An open toothed belt runs inside the side groove of an aluminium arm and pulls a trolley along it. This part joins the belt's two ends to the trolley.

Measured from the back of the trolley's plate, inward:
- the arm's face is at 1.5; the groove's throat is 6.2 high and 1.6 deep, and its floor is at 7.6;
- the belt's smooth back runs at 4.5, its teeth pointing inward.

The belt is 6 wide with 2 mm pitch. It is 0.63 thick without its teeth, which are 0.75 high. Five teeth at each end are free for gripping, and each strand pulls up to 33 N.

Two M3 x 8 countersunk screws come through the 5 mm plate, 20 apart at the groove's mid-height. The belt must be fitted outside the groove and then go in together with this part. Make 4,000 a year.

Because part and belt enter through the throat together, the part is a slim bar 5.2 high, which leaves 0.5 mm above and below in the 6.2 throat. It is 7 deep, so it stops 0.6 short of the groove's floor.

Each end has a slit 0.6 wide and 10 long, starting 4.5 from the plate, with five holes of 1.3 drilled along it at 2 mm pitch. The belt is pressed in sideways. Its 0.63 body is nipped lightly and its teeth fill the holes, so 33 N becomes 6.6 N a tooth and friction isn't relied on.

Only 1.1 mm of metal is left behind the teeth, on a finger 10 mm long. That is why I use steel, zinc-plated.

At 46 long, 26 mm stay solid between the belt's ends. The M3 threads sit there, 10 either side of the middle, with 1.5 mm between thread and belt. It is milled from flat bar, then drilled, tapped and slit.

CAD program (CadQuery, mm):

```python
"""Belt jaw. The belt's ends are pressed sideways into its toothed slits; jaw and belt then pass the throat of the arm's front slot together."""

import cadquery as cq

JAW_L, JAW_W, JAW_H, JAW_SCREW_X = 46, 5.2, 7, 10
JAW_SLIT_Y, JAW_SLIT, JAW_TOOTH_D, JAW_TOOTH_Y = 4.5, 0.6, 1.3, 5.25  # from the trolley plate's back
GRIP_TEETH = 5  # of each belt end, in its jaw
BELT_PITCH = 2
JAW_HOLES = [(-JAW_SCREW_X, 0), (JAW_SCREW_X, 0)]
JAW_GAP = JAW_L - 2 * GRIP_TEETH * BELT_PITCH  # between the belt's ends
JAW_TEETH = [(side * (JAW_GAP / 2 + (k + 0.5) * BELT_PITCH), JAW_TOOTH_Y) for side in (-1, 1) for k in range(GRIP_TEETH)]

jaw = (
    cq.Workplane("XY")
    .box(JAW_L, JAW_H, JAW_W, centered=(True, False, False))
    .faces(">Z")
    .workplane(origin=(0, 0, 0))
    .pushPoints([(side * (JAW_L + JAW_GAP) / 4, JAW_SLIT_Y + JAW_SLIT / 2) for side in (-1, 1)])
    .rect((JAW_L - JAW_GAP) / 2, JAW_SLIT)
    .cutThruAll()
    .faces(">Z")
    .workplane(origin=(0, 0, 0))
    .pushPoints(JAW_TEETH)
    .circle(JAW_TOOTH_D / 2)
    .cutThruAll()
    .faces("<Y")
    .workplane(origin=(0, 0, JAW_W / 2))
    .pushPoints(JAW_HOLES)
    .hole(3)  # M3
)

result = jaw
```
